At the top of a delivery robot's spine, this part joins two upright tubes to the post that carries the display. The tubes leave 90.1 mm between them and end 885 mm above the floor. The post, a steel tube 76 mm across, is welded on upright, with its axis 58 mm behind the rear face of the spine's plates. It stands on a plane that leans back 40 degrees from the vertical and meets that axis at 1,004 mm. A hood bears on the same plane with four 3.5 mm screws: two 124 mm apart, 52 mm down the slope from the axis, and two 110 mm apart, 68 mm up it. Two more cover screws, 56 mm apart, cross the spine at 848 mm. A person may push the display, 1,250 mm high, with 110 N. The maker needs 1,000 a year.

The part has to turn the load from two vertical tubes into a sloping seat, so one plate with a single 40 degree bend does it without a joint of its own. It is laser cut, bent, welded into the frame, and then drilled.

The push works 365 mm above the tubes' ends: 40 N m on a web 89.8 mm wide. At 6 mm thick that gives 75 MPa. A 3 mm plate would see about 300 MPa, so I take 6 mm of S355.

The web starts at 825 mm, which gives 60 mm of weld along each tube. Above the bend the plate widens to 144 mm, to reach the hood's outer screws, and runs on far enough to hold the post's whole oval foot, 118 mm long on the slope. All screw holes are 4.5 mm. Two more near the bend take cable ties.

The model, in CadQuery:

```python
"""Head plate."""

import math
import cadquery as cq

BODY_R = 250
SPINE_BOSS_X = 28
KNEE_Z = 938
LEAN = 40
HOOD_BOSSES = [(-62, 50), (62, 50), (-55, 170), (55, 170)]  # across and up the slope
WEB_Y, WEB_W = -228, 89.8  # back face and width of the plates between the uprights
HEAD_T, HEAD_Z, HEAD_BOSS_Z, HEAD_DEPTH, HEAD_BEND_R = 6, 825, 848, 19, 14
HEAD_W, HEAD_FROM, HEAD_TO = 144, 36, 180  # the head plate's wings, up the slope
HEAD_TIE = (14, 32)
CLEAR = {3: 3.4, 4: 4.5, 5: 5.5, 6: 6.6}  # ISO 273


def sin(angle):
    return math.sin(math.radians(angle))


def cos(angle):
    return math.cos(math.radians(angle))


SLOPE = cq.Plane((0, -BODY_R, KNEE_Z), (1, 0, 0), (0, -cos(LEAN), sin(LEAN)))  # the hood's face: y runs up it


def slope_z(y, depth=0):
    """Height, at y, of the plane that lies depth under the hood's face."""
    return KNEE_Z + ((y + BODY_R) * cos(LEAN) - depth) / sin(LEAN)


HEAD_HOLES = [*HOOD_BOSSES, *[(side * HEAD_TIE[0], HEAD_TIE[1]) for side in (-1, 1)]]

# the bent sheet's corners, on the outside and the inside of the bend
outer = (WEB_Y - HEAD_T, slope_z(WEB_Y - HEAD_T, HEAD_DEPTH))
inner = (WEB_Y, slope_z(WEB_Y, HEAD_DEPTH + HEAD_T))
outer_end = SLOPE.toWorldCoords((0, HEAD_TO, -HEAD_DEPTH))
inner_end = SLOPE.toWorldCoords((0, HEAD_TO, -HEAD_DEPTH - HEAD_T))

strip = (
    cq.Workplane("YZ")
    .workplane(offset=-WEB_W / 2)
    .polyline([
        (WEB_Y - HEAD_T, HEAD_Z),
        outer,
        (outer_end.y, outer_end.z),
        (inner_end.y, inner_end.z),
        inner,
        (WEB_Y, HEAD_Z),
    ])
    .close()
    .extrude(WEB_W)
    .edges(cq.selectors.NearestToPointSelector((0, *inner)))
    .fillet(HEAD_BEND_R)
    .edges(cq.selectors.NearestToPointSelector((0, *outer)))
    .fillet(HEAD_BEND_R + HEAD_T)
)

head = cq.Workplane(SLOPE).workplane(offset=-HEAD_DEPTH)
wings = (
    head.center(0, (HEAD_FROM + HEAD_TO) / 2)
    .rect(HEAD_W, HEAD_TO - HEAD_FROM)
    .extrude(-HEAD_T)
    .edges(cq.selectors.ParallelDirSelector(SLOPE.zDir))
    .fillet(10)
)

plate = (
    strip.union(wings)
    .copyWorkplane(head)
    .pushPoints(HEAD_HOLES)
    .circle(CLEAR[4] / 2)
    .cutBlind(-HEAD_T)
    .copyWorkplane(cq.Workplane("XZ", origin=(0, WEB_Y, 0)))
    .pushPoints([(side * SPINE_BOSS_X, HEAD_BOSS_Z) for side in (-1, 1)])
    .circle(CLEAR[4] / 2)
    .cutBlind(HEAD_T)
)

result = plate
```
